Two joints of a robot arm have a small servo that drives a toothed belt, and both use the same mount between motor and casting. The motor is 60 square, with a 50 mm spigot 3 high and four clearance holes for M5 on a 70 circle, at its corners. In the casting, M5 threads lie 16 to each side of the motor's axis along the belt and 43 to each side across it.

The tighter of the two places is a pocket 76 along the belt by 104 across, with 7 mm corners. The mount must let the motor move 2 mm either way along the belt to tension it, then hold against a belt pull of 160 N plus pretension. It sits under a cover, in reach of coolant mist. That makes 400 pieces a year.

Tensioning needs slots and the motor needs threads; a flat plate has both. S235 of 5 mm is laser-cut, tapped, tumbled and zinc-plated. Five millimetres give the M5 motor screws one diameter of thread and take in the 3 mm spigot.

The plate is 66 × 102. In the pocket that leaves 5 each way along the belt, more than the 2 it has to travel, and 1 across. Its four slots are 5.5 wide with 4 between end centres. They stand 43 out, so a screw head of 8.5 on the motor's face of the plate stays almost 9 clear of the motor. From either face the screws can be tightened with the motor in place.

The middle hole is 50.4. Four M5 screws at about 5.5 kN and 0.12 hold some 2.6 kN by friction, far above the belt's pull, so the plate needs no stop screw. But over a 5.5 slot a bare head of 8.5 bears on only some 14 mm². That is about 390 MPa on steel that yields at 235, so the heads would dig in and the screws slacken. Each of the four therefore has a plain M5 washer of 200 HV, 10 outside and 1 thick, which covers the slot's whole length, bears on some 33 mm², brings the pressure on the plate to about 170 MPa and stays 8 clear of the motor. The screws are M5 × 16: past washer and plate, 10 are left for the casting's threads, which are 11 deep.

The part in build123d (millimetres):

```python
"""Motor plate."""

import math
from typing import NamedTuple
from build123d import *

PITCH = {3: 0.5, 4: 0.7, 5: 0.8, 6: 1, 8: 1.25, 10: 1.5, 12: 1.75, 16: 2}
CORE = {3: 2.5, 4: 3.3, 5: 4.2, 6: 5, 8: 6.8, 10: 8.5, 12: 10.2, 16: 14}
CLEAR = {3: 3.4, 4: 4.5, 5: 5.5, 6: 6.6, 8: 9, 10: 11, 12: 13.5, 16: 18}
RUN = 0.1


class Holes(NamedTuple):
    """A pattern of holes that go into a face. kind: drill, tap or ream; sink: a counterbore's diameter and depth."""

    face: Plane
    points: list
    d: float
    depth: float
    kind: str = "drill"
    through: bool = True
    sink: tuple = ()

    def mouths(self, lift=0):
        return [self.face.location * Pos(x, y, lift) for x, y in self.points]

    def seats(self, *frames, lift=0):
        """Where the screws' heads bear, for each copy of the piece."""
        return [frame * mouth for frame in frames for mouth in self.mouths(lift - (self.sink[1] if self.sink else 0))]

    def between(self, x0, x1):
        return self._replace(points=[(x, y) for x, y in self.points if x0 < x < x1])

    def from_behind(self):
        """The same through holes, as the other side sees them."""
        face = Plane(self.face.origin - self.face.z_dir * self.depth, x_dir=self.face.x_dir, z_dir=-self.face.z_dir)
        return self._replace(face=face, points=[(x, -y) for x, y in self.points], sink=())


def top(z, x=0, y=0):
    return Plane((x, y, z), x_dir=(1, 0, 0), z_dir=(0, 0, 1))


def polar(r, angle):
    return r * math.cos(math.radians(angle)), r * math.sin(math.radians(angle))


def circle(pcd, count, start=0):
    return [polar(pcd / 2, start + 360 * k / count) for k in range(count)]


def grid(xs, ys):
    return [(x, y) for x in xs for y in ys]


def both(v):
    return -v, v


class Servo(NamedTuple):
    frame: float
    corner: float
    flange: float
    spigot: float
    pcd: float
    screw: int
    shaft: int
    shaft_l: float
    shoulder: float
    end_screw: int
    length: float

    def bolts(self, turn=0):
        return circle(self.pcd, 4, 45 + turn)

    def bearing(self):
        """Outside, bore and width of a 6205 or a 6003."""
        return (52, 25, 15) if self.frame > 100 else (35, 17, 10)

    def insides(self):
        """Each inner part as rings: outside, bore, and from where to where behind the flange's face."""
        outside, journal, width = self.bearing()
        cover = 0.3 * self.frame - self.length
        rear = cover + 0.3 * self.frame + 4
        return {"stator": [(0.84 * self.frame, 0.58 * self.frame, rear + width + 3, -width - 5)], "bearing": [(outside, journal + RUN, z, z + width) for z in (rear, -width - 2)],
                "brake": [(0.7 * self.frame, journal + RUN, cover + 2, rear - 2)], "encoder": [(0.55 * self.frame, journal + RUN, 4 - self.length, cover - 2)]}


SERVO_400 = Servo(60, 80, 7, 50, 70, 5, 14, 30, 4, 5, 135)  # the motor of both joints
MOTOR_PLATE, MOTOR_PLATE_T, MOTOR_PLATE_BOLTS, MOTOR_PLATE_SLOT = (66, 102), 5, grid(both(16), both(43)), 4
MOTOR_PLATE_TAPS = Holes(top(MOTOR_PLATE_T), SERVO_400.bolts(), 5, MOTOR_PLATE_T, "tap")


def drill(*sets):
    for holes in sets:
        with Locations(*holes.mouths()):
            Hole(holes.d / 2, holes.depth)
            if holes.kind == "tap" and not holes.through:
                Hole(CORE[holes.d] / 2, holes.depth + 3 * PITCH[holes.d])
            if holes.sink:
                Hole(holes.sink[0] / 2, holes.sink[1])


def oblong(face, w, h, radius, x=0, y=0):
    with BuildSketch(face) as sketch:
        with Locations((x, y)):
            RectangleRounded(w, h, radius)
    return sketch.sketch


def plate(flat, thickness, *holes, edge=0):
    """edge: the chamfer round the outline of both faces."""
    with BuildPart() as part:
        extrude(flat, thickness)
        if edge:
            chamfer([e for face in part.faces().filter_by(Plane.XY) for e in face.outer_wire().edges()], edge)
        drill(*holes)
    return part.part


def slotted(blank, hole, bolts, screw, slot):
    with BuildSketch() as flat:
        add(blank)
        Circle(hole / 2, mode=Mode.SUBTRACT)
        with Locations(*bolts):
            SlotCenterToCenter(slot, CLEAR[screw], mode=Mode.SUBTRACT)
    return flat.sketch


def flat_motor_plate():
    return slotted(oblong(Plane.XY, *MOTOR_PLATE, 6), SERVO_400.spigot + 0.4, MOTOR_PLATE_BOLTS, 5, MOTOR_PLATE_SLOT)  # the slots tension the belt; a washer under each head bridges them


result = plate(flat_motor_plate(), MOTOR_PLATE_T, MOTOR_PLATE_TAPS)
```
